A swinging spring housing hangs between two bearings, and one such part on each side joins it to its bearing. Measure from the floor of the socket in the housing.
- Socket: Ø45, 25 deep, in ductile iron, with an M12 thread in the middle of its floor. The M12 × 80 screw should engage 14.
- Seal lip for a 45 shaft, between 45 and 53.
- Self-aligning roller bearing 22209 (45 × 85 × 23), between 55 and 78. Its inner ring must not creep off outward.
- A closed cap leaves a room Ø72 that ends at 88.
- The part is put in from outside, through the bracket, with the bearing already on it.
- Load 7 to 15 kN across the axis at the bearing, about 500,000 cycles a year; swing about 40°.
- Greased; dust outside.
- 2,400 a year.

The bearing's middle is 41.5 mm outside the socket's mouth, so the pin bends under 15 kN × 41.5 mm = 620 N m. With a 13.5 mm bore, a 45 mm section sees 70 MPa. Quenched and tempered 42CrMo4 stands that cycle with a wide margin, and it is turned from bar and then ground.

One nominal diameter serves socket, seal and bearing. The first 55 mm are ground to 44.96 mm, to slide into the socket and run under the seal. The next 23 mm are 45.01 mm, to grip the bearing's inner ring. A head of 53 mm diameter and 6 mm thickness keeps the ring from creeping outward, and at 84 mm it ends 4 mm short of the cap.

The M12 screw passes through the middle. Its head sits in a 20 mm counterbore, 66 mm from the floor, which leaves 14 mm for the thread and keeps the head inside the pin.

The model, in CadQuery:

```python
"""Trunnion pin."""

import cadquery as cq

CLEARANCE = {3: 3.4, 4: 4.5, 5: 5.5, 6: 6.6, 8: 9, 10: 11, 12: 13.5, 14: 15.5, 16: 17.5, 20: 22}
COUNTERBORE = {4: 8, 5: 10, 6: 11, 8: 15, 10: 18, 12: 20, 14: 24, 16: 26, 20: 34}
LEAD_IN = 0.5
PRESS = 0.02
SLIP = 0.04

TRUNNION_D = 45
TRUNNION_SEAT = 205
SOCKET_FLOOR = 150
BEARINGS = {"6004": (20, 42, 12), "6007": (35, 62, 14), "6008": (40, 68, 15), "6010": (50, 80, 16), "6011": (55, 90, 18), "6014": (70, 110, 20), "6201": (12, 32, 10),
            "6302": (15, 42, 13), "6804": (20, 32, 7), "6824": (120, 150, 16), "6907": (35, 55, 10), "6911": (55, 80, 13), "16014": (70, 110, 13), "22209": (45, 85, 23)}
GRIP = 66


def seat_d(bearing):
    return BEARINGS[bearing][0] + PRESS / 2


TRUNNION_SHANK = TRUNNION_SEAT - SOCKET_FLOOR
TRUNNION_HEAD = TRUNNION_SEAT + BEARINGS["22209"][2] - SOCKET_FLOOR

shank = cq.Workplane("XY").circle((TRUNNION_D - SLIP) / 2).extrude(TRUNNION_SHANK).faces("<Z").edges().chamfer(LEAD_IN)
seat = cq.Workplane("XY", origin=(0, 0, TRUNNION_SHANK)).circle(seat_d("22209") / 2).extrude(TRUNNION_HEAD - TRUNNION_SHANK)
head = cq.Workplane("XY", origin=(0, 0, TRUNNION_HEAD)).circle(53 / 2).extrude(6).faces("<Z or >Z").edges().chamfer(LEAD_IN)

result = (
    shank.union(seat)
    .union(head)
    .faces(">Z")
    .workplane(origin=(0, 0, 0))
    .cboreHole(CLEARANCE[12], COUNTERBORE[12], TRUNNION_HEAD + 6 - GRIP)
)
```
